In a robot joint this part holds the output bearing and the fixed ring of a strain wave gear, and passes their loads to the housing. Datum: the housing's flange, z toward the motor.

- Housing: a register of 168.06 mm bore, 6 deep, in a 170 mm barrel. Through its flange come sixteen M5 screws on 159 mm, the first at 11.25°, reaching 9.2 mm past it, and four 5 mm pins on the same circle at 0, 90, 180 and 247.5°.
- Crossed roller bearing: 150 mm outside, z 0 to 20, rollers on a 123.8 mm circle. Only its outer ring may be clamped, with a shim picked by measuring: nominally 0.3 mm, from a set of 0.2 to 0.45 in steps of 0.01.
- Gear ring: 155 mm outside, starting at z 56, with sixteen M8 screws on 140 mm, the first also at 11.25°, that reach 15 mm past that face.
- A flexing cup, 113.5 mm outside, turns inside.
- Torque 1,147 N m peak; tilt 860 N m.
- Grease inside. 400 a year.

Bearing and gear ring must share one axis, so both seats belong in one turned piece. I take thick 6061-T6 tube, bought larger and turned to 168 mm outside and 59 mm long.

The bearing seat is 149.988 mm, a light press fit, and 20.27 mm deep. Bearing and shim measure 20.3, so the housing's flange squeezes the outer ring by 0.03 mm. Behind it a 136 mm relief keeps the inner ring free. The bore then closes to 118 mm, about 2 mm clear of the cup, which leaves a 25 mm wall for the M8 threads. A register 3 mm deep centres the gear ring. Flange sealant on the faces toward the housing and the gear ring keeps the grease in.

Round the bearing the wall is only 9 mm. M5 threads fit there with 2 mm either side; M8 would leave only 0.5 mm beside the seat. At peak torque they share 1,147 / 0.0795 = 14.4 kN. Sixteen tight screws hold about 15 kN by friction, so the four pins are needed as a reserve.

The part in build123d (millimetres):

```python
"""Large gear case. z = 0 is the housing's output end; the brief's datum, the housing's flange, lies at z = 12."""

import math
from dataclasses import dataclass
from build123d import *

SLIP = 0.03  # play of a register in the drive, on the diameter
SOCKET_SLIP = 0.09  # play of a spigot between two links
BEARING_GRIP = 0.012  # on the diameter: k6 seat in an inner ring, M6 round this outer one
SHIM, NIP = 0.3, 0.03  # each ring of an output bearing is measured, and gets the shim that squeezes it by this much
LEAD = 0.5  # lead-in chamfer
RUN_GAP = 1  # between a housing and the collar that turns below it
PILOT = 3  # depth of a register
BEARING_W = 7
BOARD_T, READER_T, CABLE_PLATE_T, PLATE_HUB = 1.6, 1.6, 3, 1
RING_GAP, SENSOR_GAP, SENSOR = 0.5, 0.8, (3, 3, 1)  # under each encoder ring, and from its face to its sensor
GASKET_GAP = 2
HOSE_ELBOW_D = 10.4
PITCH = {2: 0.4, 3: 0.5, 4: 0.7, 5: 0.8, 6: 1, 8: 1.25, 10: 1.5, 12: 1.75, 16: 2, 20: 2.5}
TAP_DRILL = {3: 2.5, 4: 3.3, 5: 4.2, 6: 5, 8: 6.8, 10: 8.5, 12: 10.2, 16: 14, 20: 17.5}
SUNK = 0.3  # how far a countersunk head lies below a round face


@dataclass
class Rear:
    """What lies behind a motor."""
    name: str
    tube_d: float  # cable tube
    tube_wall: float
    tube_seal: tuple  # outside, width
    tube_bearing: float  # outside
    bearing_d: float
    bearing_od: float
    washer_h: float  # wave washer at work
    ring_seat: float  # shaft under the motor's encoder ring
    rings: tuple  # outside of the output's and of the motor's encoder ring
    ring_screw: tuple  # thread, length
    flats: float  # shaft across the flats that drive the brake
    brake_d: float
    brake_h: float
    brake_screw: float  # length
    post_m: int  # thread of posts, and of the screws of brake, board and cap
    post_r: float
    reader_post: float
    board_post: float
    headroom: float  # board to cap
    lap: tuple  # the cap's skirt: wall, depth
    boss_r: float  # round a cap screw
    cap_sink: tuple  # diameter, depth
    cap_screw: float  # length
    board_hole: float
    hose_x: float
    core_d: float  # each of the harness's two power cores
    signal_d: float  # its control cable
    lead_d: float  # each of the motor's three leads
    plug: tuple  # depth, width and height of the motor's connector
    plug_at: tuple
    pin_pitch: float  # its power pins
    pin_hole: float
    terminal: tuple  # soldered screw terminal: thread, side, height, pins a side
    terminal_r: float
    lug: tuple  # palm's width and thickness, hole to end, barrel's outside, bore and length
    rise_r: float  # where the cores come up past the board
    sockets: tuple  # the control cable's sockets with their plugs, for the tube and for the branch: depth, width, height
    sockets_r: tuple
    power_plug: tuple  # in-line pair: diameter, length
    control_plug: tuple  # width, thickness, length
    lanes: dict  # each strand's place in the cable tube

    def __post_init__(self):
        self.bore_r = self.tube_d / 2 - self.tube_wall
        self.hub_r = self.tube_bearing / 2 + 2
        self.window_w = self.plug[1] + 4
        self.ring_h = (self.reader_post - SENSOR[2] - SENSOR_GAP) / 2 - RING_GAP
        self.ring_z = (2 * RING_GAP + self.ring_h, RING_GAP)  # output's and motor's, above the brake


ARM_REAR = Rear("Arm", tube_d=25, tube_wall=1.5, tube_seal=(32, 4), tube_bearing=32, bearing_d=40, bearing_od=52, washer_h=2.4, ring_seat=35, rings=(46, 60),
                ring_screw=(3, 5), flats=36, brake_d=100, brake_h=24, brake_screw=30, post_m=4, post_r=42, reader_post=12, board_post=6, headroom=17,
                lap=(2, 7), boss_r=6, cap_sink=(8.5, 3.5), cap_screw=16, board_hole=40, hose_x=65.5, core_d=5.5, signal_d=6, lead_d=4.2,
                plug=(12, 24, 28), plug_at=(-70, 16), pin_pitch=7, pin_hole=3.2, terminal=(5, 10, 5, 3), terminal_r=46, lug=(11, 2, 20.5, 6.8, 4.8, 9), rise_r=67,
                sockets=((11, 21, 6), (6, 21, 10)), sockets_r=(54, 63), power_plug=(13, 50), control_plug=(16, 7, 24),
                lanes={"air": (4, 4), "control": (-4.7, 1.9), "0 V": (-2.5, -5.4), "48 V": (4.7, -3.6)})


@dataclass
class Size:
    """One size of joint. z = 0 is the housing's output end, the cap lies at +z, the branch at +x and the bulge at -x."""
    name: str
    r: float  # barrel
    bulge_r: float
    bulge: float  # the bulge's centre behind the axis
    step: float  # where the bulge begins
    neck: float  # output end to the branch's axis
    top: float  # branch's axis to the cap's face
    branch: float  # axis to the branch's end
    cap_edge: float
    groove_w: float
    groove_pitch: float
    grooves: tuple  # each field: x of its first groove, and how many
    wall: float
    socket_r: float
    spigot: float  # length
    band_w: float
    band_t: float
    radial_m: int
    radial_n: int
    radial_at: float  # from the socket's end
    radial_screw: float
    key_pin: float  # length
    collar: float  # output flange's rim
    web: float  # output flange's floor
    recess_r: float  # round its screws' heads
    flange: float  # housing's inner flange
    case_d: float
    case_m: int
    case_n: int
    case_pcd: float
    case_screw: float
    case_pin: tuple  # diameter, length
    case_pins: tuple  # their places in screw pitches; uneven, so that the drive goes in one way only
    seal: tuple  # bore, outside, width
    roller: tuple  # crossed roller bearing: bore, outside, width, rollers' circle, roller
    hub_lip: float
    hub_pin: tuple  # diameter, length
    teeth_d: float
    spline: tuple  # circular spline: outside, width, bolt circle, thread, screw length, screws
    cup: float  # flexspline's output face to the circular spline
    boss: tuple  # flexspline's boss: outside, bore, thickness, bolt circle, thread, screw length
    keeper: tuple  # two screws keep nut, flexspline and hub together while the flange is off: circle, thread, length
    nut_t: float
    plate_t: float  # front plate and motor housing's flange
    motor: tuple  # stator outside, stack, air gap diameter, rotor bore, end winding, bare rim
    can_wall: float
    ratio: int
    brake: str
    rear: Rear

    def __post_init__(self):
        self.branch_r = self.r - 1.5
        self.bore_r = self.r - self.wall
        self.band_r = self.branch_r - self.band_t
        self.spigot_r = self.socket_r - SOCKET_SLIP / 2
        self.spigot_bore_r = self.band_r - SUNK - self.radial_screw - 0.7
        self.socket_depth = self.spigot + 0.5
        self.radial_thread = round(self.socket_r - self.spigot_bore_r + 0.7)
        self.shoulder = RUN_GAP + self.collar  # housing's end to the next socket's end
        self.floor = -RUN_GAP - self.web
        self.hub_z = self.flange + PILOT
        self.roller_top = self.flange + self.roller[2]
        self.shim_top = self.roller_top + SHIM - NIP
        self.flex_z = self.roller_top + self.hub_lip
        self.tube_z = self.flex_z - PILOT
        self.nut_z = self.flex_z + self.boss[2]
        self.nut_top = self.nut_z + self.nut_t
        self.spline_z = self.flex_z + self.cup
        self.spline_top = self.spline_z + self.spline[1]
        self.can_z = self.spline_top + self.plate_t
        self.front_bearing = self.spline_top + 4
        self.stack_z = max(self.front_bearing + BEARING_W + 4, self.can_z + 3.5 + self.motor[4])
        self.stack_top = self.stack_z + self.motor[1]
        self.rear_bearing = self.stack_top + self.motor[4] + 2
        self.brake_z = round(self.rear_bearing + BEARING_W + self.rear.washer_h + 2.5)
        self.brake_top = self.brake_z + self.rear.brake_h
        self.shaft_top = self.brake_top + RING_GAP + self.rear.ring_h
        self.reader_z = self.brake_top + self.rear.reader_post
        self.plate_z = self.reader_z + READER_T
        self.tube_top = self.plate_z + CABLE_PLATE_T + PLATE_HUB
        self.board_z = self.plate_z + CABLE_PLATE_T + self.rear.board_post
        self.board_top = self.board_z + BOARD_T
        self.ceiling = self.board_top + self.rear.headroom
        self.hose_z = self.ceiling - HOSE_ELBOW_D / 2 - 0.3
        self.rim = self.ceiling - GASKET_GAP
        self.cap_z = self.ceiling - self.rear.lap[1]
        self.length = self.neck + self.top
        self.cap_seat = self.length - self.rear.cap_sink[1]
        self.can_r = self.motor[0] / 2 + self.can_wall
        self.window_z = self.stack_top + 1
        self.lead_angle = round(math.degrees(math.atan2(self.rear.plug_at[1], self.rear.plug_at[0])))


LARGE = Size("Large", r=90, bulge_r=80, bulge=42, step=31, neck=102, top=133, branch=107, cap_edge=6, groove_w=3, groove_pitch=8, grooves=((9, 7),),
             wall=5, socket_r=81, spigot=20, band_w=17, band_t=1.5, radial_m=5, radial_n=20, radial_at=10, radial_screw=16, key_pin=16, collar=3, web=7.5, recess_r=40,
             flange=12, case_d=168, case_m=5, case_n=16, case_pcd=159, case_screw=16, case_pin=(5, 20), case_pins=(0, 4, 8, 11), seal=(110, 130, 8),
             roller=(100, 150, 20, 123.8, 7.6), hub_lip=5, hub_pin=(4, 16), teeth_d=114.3, spline=(155, 19, 140, 8, 50, 16), cup=31, boss=(72, 36, 9.5, 54, 12, 70),
             keeper=(64, 4, 35), nut_t=15, plate_t=8, motor=(120, 38, 92, 76, 6.5, 2.8), can_wall=3, ratio=160, brake="Arm", rear=ARM_REAR)


def half_section(corners):
    """The section of a turned piece, through corners (r, z). A third number chamfers that corner, or rounds it if negative."""
    with BuildSketch() as section:
        with BuildLine():
            Polyline(*[corner[:2] for corner in corners], close=True)
        make_face()
        for r, z, size in (corner for corner in corners if len(corner) == 3):
            vertex = section.vertices().sort_by_distance((r, z, 0))[0]
            chamfer(vertex, size) if size > 0 else fillet(vertex, -size)
    return Plane.XZ * section.face()


def polar(r, angle):
    return r * math.cos(math.radians(angle)), r * math.sin(math.radians(angle))


def bolt_circle(pcd, n, offset=0.5):
    """n points; the first lies offset pitches from +x."""
    return [polar(pcd / 2, (k + offset) * 360 / n) for k in range(n)]


def on_top(points, z):
    return [Pos(x, y, z) for x, y in points]


def from_below(points, z):
    return [Pos(x, y, z) * Rot(180, 0, 0) for x, y in points]


def drilled(places, d, depth):
    """Plain holes, each down the -z of its place."""
    return [place * Solid.make_cylinder(d / 2, depth, Plane((0, 0, -depth))) for place in places]


def tapped(places, m, depth):
    """Blind threads, each with its drilled run-out."""
    core, end = TAP_DRILL[m] / 2, -depth - 2 * PITCH[m]
    hole = Solid.revolve(half_section([(0, 0), (m / 2, 0), (m / 2, -depth), (core, -depth), (core, end), (0, end)]), 360, Axis.Z)
    return [place * hole for place in places]


def case_screws(j):
    return bolt_circle(j.case_pcd, j.case_n)


def case_pins(j):
    return [polar(j.case_pcd / 2, k * 360 / j.case_n) for k in j.case_pins]


def spline_screws(j):
    return bolt_circle(j.spline[2], j.spline[5])


def case_pin_depth(j):
    return j.case_pin[1] - j.flange + 2


def case_thread(j):
    return math.ceil(j.case_screw - j.flange + j.case_m + 0.2 + 1.5 * PITCH[j.case_m])


def spline_thread(j):
    return math.ceil(j.spline[4] - j.spline[1] - 2 * j.plate_t + 1.5 * PITCH[j.spline[3]])


def case_lip_r(j):
    return round((j.roller[1] + j.roller[3]) / 4)


def gear_case_section(j):
    r, seat_r, cup_r, spline_r = j.case_d / 2, (j.roller[1] - BEARING_GRIP) / 2, round(j.teeth_d / 2 + 1.5), j.spline[0] / 2
    lip_r, top = case_lip_r(j), j.spline_z + PILOT
    return [(seat_r, j.flange, LEAD), (r, j.flange, LEAD), (r, top, 0.3), (spline_r + SLIP / 2, top, LEAD), (spline_r + SLIP / 2, j.spline_z), (cup_r, j.spline_z, LEAD),
            (cup_r, j.roller_top + 2), (lip_r, j.roller_top + 2), (lip_r, j.shim_top), (seat_r, j.shim_top)]


j = LARGE

with BuildPart() as part:
    revolve(half_section(gear_case_section(j)), Axis.Z)
    add(tapped(from_below(case_screws(j), j.flange), j.case_m, case_thread(j)), mode=Mode.SUBTRACT)
    add(drilled(from_below(case_pins(j), j.flange), j.case_pin[0], case_pin_depth(j)), mode=Mode.SUBTRACT)
    add(tapped(on_top(spline_screws(j), j.spline_z), j.spline[3], spline_thread(j)), mode=Mode.SUBTRACT)

result = part.part
```
